Rigid front of a 20 A connector whose inlet pins reach 155 °C. Standard outline: 28×20 mm, upper corners cut by 7.5, entering 20 mm deep.

Face is y = 0. Pins of 5×2 mm enter at (x, z) = (±6.5, −4), 6×2 at (0, 4). Behind each lies a loose spring contact: a box 9.6×4.2 mm from y 19.6 to 24, and 5 mm wide leaves forward to y 5.5, whose tips swing to 2.9 mm off the axis. Withdrawal drags each forward with up to 17 N; its leaves must stay 5 mm behind the face.

Cores of 3.9 mm leave at (±2.7, −4) and (3.8, 4). A holder closes the rear at y 32, with dowels at (±9, 2) and side latches hooking at y 23.5, x ±13.4. Soft PVC, which won't bond, covers you from y 20 and must resist 60 N. 60,000 yearly.

PBT-GF30 V0 is still stiff at the pins' heat and insulates, though years near 155 °C call for an ageing test. Injection moulding forms all the pockets at once.

The front wall is 4.2 mm thick, with slots 2.5 mm high and 1.5 mm wider than the pins, chamfered at the mouth. Behind it each pocket is a channel, 8.6×6.6 mm at the rear and about 8×6 mm at the front, which leaves the leaves free to swing. Grooves in its sides take the contact's box and end at y 19.5. That shoulder stops the contact after 0.1 mm, with its tips 5.4 mm behind the face.

A ring groove 2 mm wide and 1 mm deep at y 22.5 locks the PVC and gives the latches their edge; flats behind it make room for them. The mould's halves part at this groove, with 0.6° of draft both ways, so the face is 27.5×19.5 mm. Neither half could draw off the groove itself, so two slides form it, from above and below; the lower one also carries a pin for the dimple under the nose at y 16.5. Two 3.6 mm holes take the dowels; shallow seats at the rear guide the cores.

The part in CadQuery (millimetres):

```python
"""Nose."""

import math
import cadquery as cq

POLE_PITCH, EARTH_OFFSET = 13, 8
BLADE_W = 5
EARTH_W = 6
POLES = [cq.Location((-POLE_PITCH / 2, 0, -EARTH_OFFSET / 2)),
         cq.Location((POLE_PITCH / 2, 0, -EARTH_OFFSET / 2), (0, 180, 0)),
         cq.Location((0, 0, EARTH_OFFSET / 2))]
POLE_WIDTHS = [BLADE_W, BLADE_W, EARTH_W]
RIGID_DRAFT = 0.6
PLAY = 0.1
KEY_Y = 22.5
KEY_W = 2
NOSE_W = 28
NOSE_H = 20
NOSE_R = 3.5
NOSE_CHAMFER = 7.5
CHAMFER_R = 2.5
FACE_R = 0.6
SLOT_PLAY, SLOT_H, SLOT_LEAD = 1.5, 2.5, 0.3
DIMPLE_D, DIMPLE_DEPTH, DIMPLE_Y = 1.4, 0.5, 16.5
FRONT_WALL = 4.2  # the pockets' shoulders keep the leaves 1.2 behind it, for over 5 mm of creepage to the face
NOSE_END, RING_DEPTH, CHANNEL_W, CHANNEL_H, POCKET_R, POCKET_PLAY, SEAT_L = 32, 1, 8.6, 6.6, 0.5, 0.25, 1.6
CORING_D, CORINGS = 3.6, [(-9, 2), (9, 2)]
STRIP_T = 0.8
BEND_R = 0.9
BOX_W = 9.6
BOX_H = 4.2
BOX_FRONT = 19.6
FOLD_X = BOX_W / 2 - BEND_R - STRIP_T
CRIMP_X = FOLD_X + 0.7
HOLDER_INSET = 0.6
CORE_SLOT = 3.6
LATCH_X = NOSE_W / 2 - HOLDER_INSET
CATCH_Y = KEY_Y + KEY_W / 2


def across(y):
    """The plane across an end at y; it looks toward the mating face."""
    return cq.Workplane("XZ", origin=(0, y, 0))


def pole_spots(x=0):
    """Points across an end, x from each pole toward its crimp."""
    return [(p[0], p[2]) for p in [(pole * cq.Location((x, 0, 0))).toTuple()[0] for pole in POLES]]


def rounded_rect(width, height, radius):
    return cq.Sketch().rect(width, height).vertices().fillet(radius).reset()


def box_outline(grow=0):
    return rounded_rect(BOX_W + 2 * grow, BOX_H + 2 * grow, BEND_R + STRIP_T + grow)


def nose_outline(inset=0):
    return (
        cq.Sketch()
        .rect(NOSE_W - 2 * inset, NOSE_H - 2 * inset)
        .vertices(">Y").chamfer(NOSE_CHAMFER - (2 - math.sqrt(2)) * inset).reset()
        .vertices("not <Y").fillet(CHAMFER_R - inset).reset()
        .vertices("<Y").fillet(NOSE_R - inset).reset()
    )


def make_nose():
    # drafted both ways from the ring groove, where its mould parts
    front, back = [
        across(CATCH_Y).placeSketch(nose_outline()).extrude(CATCH_Y - end, taper=RIGID_DRAFT)
        for end in (0, NOSE_END)
    ]
    body = front.union(back).faces("<Y").edges().fillet(FACE_R)

    # pockets: a channel for the leaves, side grooves that locate and stop the box, and a seat for the core
    channels = (
        across(NOSE_END)
        .pushPoints(pole_spots())
        .placeSketch(rounded_rect(CHANNEL_W, CHANNEL_H, POCKET_R))
        .extrude(NOSE_END - FRONT_WALL, taper=RIGID_DRAFT)
    )
    boxes = (
        across(NOSE_END)
        .pushPoints(pole_spots())
        .placeSketch(box_outline(POCKET_PLAY))
        .extrude(NOSE_END - BOX_FRONT + PLAY, taper=RIGID_DRAFT)
    )
    seats = across(NOSE_END).pushPoints(pole_spots(CRIMP_X)).circle(CORE_SLOT / 2).extrude(SEAT_L)
    corings = (
        across(NOSE_END)
        .pushPoints(CORINGS)
        .circle(CORING_D / 2)
        .extrude(NOSE_END - FRONT_WALL, taper=RIGID_DRAFT)
    )
    body = body.cut(channels).cut(boxes).cut(seats).cut(corings)

    for (x, z), width in zip(pole_spots(), POLE_WIDTHS):
        body = body.cut(
            across(0).center(x, z).rect(width + SLOT_PLAY, SLOT_H).extrude(FRONT_WALL, both=True)
        )
    slot_edges = [edge for wire in body.faces("<Y").val().innerWires() for edge in wire.Edges()]
    body = body.newObject(slot_edges).chamfer(SLOT_LEAD)

    # ring groove that the body and the holder's latches key into, and flats for the latches
    ring = (
        across(KEY_Y)
        .rect(NOSE_W, NOSE_H)
        .extrude(KEY_W / 2, both=True)
        .cut(across(KEY_Y).placeSketch(nose_outline(RING_DEPTH)).extrude(KEY_W / 2, both=True))
    )
    flat_x = LATCH_X + HOLDER_INSET / 2
    flats = (
        across(CATCH_Y)
        .pushPoints([(-flat_x, 0), (flat_x, 0)])
        .rect(HOLDER_INSET, NOSE_H)
        .extrude(CATCH_Y - NOSE_END)
    )
    dimple = (
        cq.Workplane("XY", origin=(0, DIMPLE_Y, -NOSE_H / 2))
        .circle(DIMPLE_D / 2)
        .extrude(DIMPLE_DEPTH, both=True)
    )
    return body.cut(ring).cut(flats).cut(dimple)


result = make_nose()
```
